This floor of a shoe washer collects up to 1.5 l of warm detergent water for two 6 mm pump hoses, and carries tub and drive deck; 20,000 a year. From a point midway between two spindles at (±90, 0), on the deck's top face, the spindles' 25 × 35 × 7 mm seals lie at heights 34.5 to 41.5; the tub, 374 × 310 mm outside, R18, centred 68 mm back, stops at 43.5 with its gasket edge at 34.9 and a 22 mm slot in its back wall; spray tubes with 8 mm bores stand at (±164, −64), height 25.5, each fed from below through the floor by a further 6 mm hose. Screws of 3.5 mm hold the tub from above at x ±178, y −92.5 and 228.5, the deck from below at (±48, −32), (±128, 0), (±48, 33) and (±48, 165), and posts at (±168, −15) and (±168, 205), height 1.5; two sockets on the deck, 7.6 mm wide and 3 mm deep, one round and one oblong, fit over the floor's bosses at (±48, −32) and centre the spindles in their seals; a filter basket 39.8 mm wide and 18 mm deep lifts out.

So many seats and bosses on one watertight sheet call for a moulding, and PP stands detergent and lets the hose tails and spray tubes be welded on. The wall is 2.5 mm.

The floor falls 1° from all sides to a sump near the front, where the filter is in reach. The sump is 40 mm wide and 24 mm deep, which leaves room under the basket for both hose ports.

The spindle seals sit on raised bosses. If all 1.5 l stands on the floor, it is about 13 mm deep and still some 8 mm below the seals' tops.

Round the edge runs a 3.1 mm ledge for the gasket, with an upstand outside it; four screw bosses level with its top stop the tub. At the back a sill about 21 mm wide fills the foot of the slot. The twelve screw bosses hang from the underside, and their holes end below the floor.

The part in build123d (millimetres):

```python
"""Tub floor. The brief's datum lies at (0, -105, 66.5) here; +y is to the back and +z up."""

import math
from functools import cache
from build123d import *

WALL = 2.5
THIN = 2.0
SEAT_CHAMFER = 0.5
DRAFT = 1.0
PILOT = {2.2: 1.8, 2.9: 2.3, 3.5: 2.8, 4.2: 3.3}  # hole for each size of screw for plastics
BOSS = {2.2: 5.0, 2.9: 6.5, 3.5: 8.0, 4.2: 8.6}  # boss round that hole
WIDTH = 420
HEIGHT = 552
POSTS, POST_TOP = [(x, y) for x in (-168, 168) for y in (-120, 100)], 68  # carry the tub floor
TUB_W, TUB_FRONT, TUB_BACK, TUB_R = 374, -192, 118, 18
TUB_LEDGE = 100
TUB_RIM = 110
TUB_EARS = [(x, y) for x in (-178, 178) for y in (TUB_FRONT - 5.5, TUB_BACK + 5.5)]
SUMP_Y, SUMP_D, SUMP_RIM, SUMP_FLOOR, FLOOR_FALL = -160, 40, 84, 60, 1.0
SUMP_MOUTH_R = 1.5  # makes room for the round under the filter's flange
SUMP_PORTS = [(-9, -155), (9, -155)]
RAILS = [(-164, -169), (164, -169)]
RAIL_D = 14
RAIL_BORE = 8
RAIL_FOOT = 92
RAIL_FEED = 81
SPIGOT_D = 7
SPIGOT_BORE = 4.5
TAIL_STUB = 2.5
SLOT_W = 22
SILL_W, SILL_D = SLOT_W - 0.6, 10  # the floor's sill fills the foot of the tub's slot, and the rubber lips that close the slot stand on it
HOLDER_X = 90
HOLDER_Y = -105
HOLDERS = [(-HOLDER_X, HOLDER_Y), (HOLDER_X, HOLDER_Y)]
SPINDLE_SEAL_Z = 101
DECK_Z = 64
DECK_TOP = DECK_Z + WALL
DECK_SCREWS = [(s * x, y) for s in (-1, 1) for x, y in ((48, -137), (128, HOLDER_Y), (48, -72), (48, 60))]
PLANES = {"Z": Plane.XY, "Y": Plane.XZ, "X": Plane.YZ}


def rect(w, h, r=0, *at):
    with BuildSketch() as sketch:
        with Locations(*(at or [(0, 0)])):
            RectangleRounded(w, h, r) if r else Rectangle(w, h)
    return sketch.sketch


def discs(d, *at):
    with BuildSketch() as sketch:
        with Locations(*(at or [(0, 0)])):
            Circle(d / 2)
    return sketch.sketch


def pad(sketch, start, end, draft=DRAFT, along="Z", mode=Mode.ADD):
    """Extrudes a sketch from start to end along an axis; the draft narrows it on the way."""
    axis = Vector(*(float(along == k) for k in "XYZ"))
    faces = [Pos(axis * start) * (PLANES[along] * face) for face in sketch.faces()]
    faces = [face if face.normal_at().dot(axis) * (end - start) > 0 else -face for face in faces]
    extrude(faces, amount=abs(end - start), taper=draft, mode=mode)


def cut(sketch, start, end, draft=0, along="Z"):
    pad(sketch, start, end, draft, along, Mode.SUBTRACT)


def bosses(points, root, tip, screw, depth, along="Z"):
    """Bosses for screws for plastics, with their pilot holes."""
    pad(discs(BOSS[screw], *points), root, tip, DRAFT, along)
    cut(discs(PILOT[screw], *points), tip, tip + math.copysign(depth, root - tip), 0.5, along)


def seats(d, points, mouth, shoulder, along="Z"):
    """Straight seats for bearings, bushes and seals, each with a lead-in."""
    cut(discs(d, *points), mouth, shoulder, 0, along)
    cut(discs(d + 2 * SEAT_CHAMFER, *points), mouth, mouth + math.copysign(SEAT_CHAMFER, shoulder - mouth), 45, along)


def turned(*profile, mode=Mode.ADD):
    """Revolves a closed profile of (radius, z) about Z."""
    with BuildSketch(Plane.XZ) as section:
        Polygon(*profile, align=None)
    revolve(section.sketch, Axis.Z, mode=mode)


def tub_outline(grow=0.0):
    return rect(TUB_W + 2 * grow, TUB_BACK - TUB_FRONT + 2 * grow, TUB_R + grow, (0, (TUB_FRONT + TUB_BACK) / 2))


def floor_z(x, y):
    """Height of the tub's floor, which falls to the sump."""
    return SUMP_RIM + (math.hypot(x, y - SUMP_Y) - SUMP_D / 2) * math.tan(math.radians(FLOOR_FALL))


def above_floor(drop):
    with BuildPart() as room:
        turned((0, SUMP_RIM - drop), (SUMP_D / 2 - 2, floor_z(SUMP_D / 2 - 2, SUMP_Y) - drop), (WIDTH, floor_z(WIDTH, SUMP_Y) - drop), (WIDTH, HEIGHT), (0, HEIGHT))
    return Pos(0, SUMP_Y, 0) * Rot(0, 0, 100) * room.part


@cache
def make_tub_floor():
    sump, seal_z = (0, SUMP_Y), SPINDLE_SEAL_Z
    with BuildPart() as room:
        pad(tub_outline(-3), TUB_LEDGE, SUMP_FLOOR)
        add(above_floor(0), mode=Mode.INTERSECT)
        pad(tub_outline(0.3), TUB_RIM, TUB_LEDGE)
    with BuildPart() as floor:
        pad(tub_outline(-0.5), TUB_LEDGE - WALL, SUMP_FLOOR)
        add(above_floor(WALL), mode=Mode.INTERSECT)
        pad(tub_outline(0.3 + WALL), TUB_RIM, TUB_LEDGE - WALL)
        bosses(TUB_EARS, TUB_RIM, TUB_LEDGE - 3, 3.5, 0.1)
        pad(rect(5, 7, 0, *[(x, y - math.copysign(5.5, y)) for x, y in TUB_EARS]), TUB_RIM, TUB_LEDGE)
        cut(discs(PILOT[3.5], *TUB_EARS), TUB_RIM, TUB_LEDGE - 1.5, 0.5)
        add(room.part, mode=Mode.SUBTRACT)
        level = floor_z(0, TUB_BACK - SILL_D) - 1
        pad(rect(SILL_W, SILL_D + 1, 0, (0, TUB_BACK + (1 - SILL_D) / 2)), level, TUB_RIM, 0.5)
        cut(rect(SILL_W - 2 * WALL, 2 * (SILL_D - WALL), 1, (0, TUB_BACK)), level - 4, TUB_RIM - WALL, DRAFT)
        pad(discs(SUMP_D + 2 * WALL, sump), SUMP_RIM - 1, SUMP_FLOOR - WALL)
        cut(discs(SUMP_D, sump), SUMP_RIM + 1, SUMP_FLOOR, DRAFT)
        fillet(floor.edges().filter_by_position(Axis.Z, SUMP_RIM - 0.1, SUMP_RIM + 0.1).filter_by(GeomType.CIRCLE), SUMP_MOUTH_R)
        cut(discs(SPIGOT_D, *SUMP_PORTS), SUMP_FLOOR, SUMP_FLOOR - WALL)
        level = floor_z(*HOLDERS[0]) - 1
        pad(discs(41, *HOLDERS), level, seal_z + 7)  # raised bosses, with a lip seal in the top
        cut(discs(36, *HOLDERS), level - 4, seal_z - THIN, DRAFT)
        cut(discs(31, *HOLDERS), seal_z - THIN, seal_z)
        seats(35, HOLDERS, seal_z + 7, seal_z)
        level = floor_z(*RAILS[0]) - 1
        pad(discs(RAIL_D - 1, *RAILS), level, RAIL_FOOT)
        pad(discs(RAIL_BORE + 0.06, *RAILS), RAIL_FOOT, RAIL_FOOT + 9, 0)
        pad(discs(RAIL_D - 2, *RAILS), level, RAIL_FEED)
        cut(discs(SPIGOT_BORE, *RAILS), RAIL_FOOT + 9, RAIL_FEED, 0.5)
        cut(discs(SPIGOT_D, *RAILS), RAIL_FEED, RAIL_FEED + TAIL_STUB)
        for points, tip in ((DECK_SCREWS, DECK_TOP), (POSTS, POST_TOP)):
            for point in points:
                bosses([point], floor_z(*point) - 1, tip, 3.5, floor_z(*point) - WALL - tip)
    return floor.part


result = make_tub_floor()
```
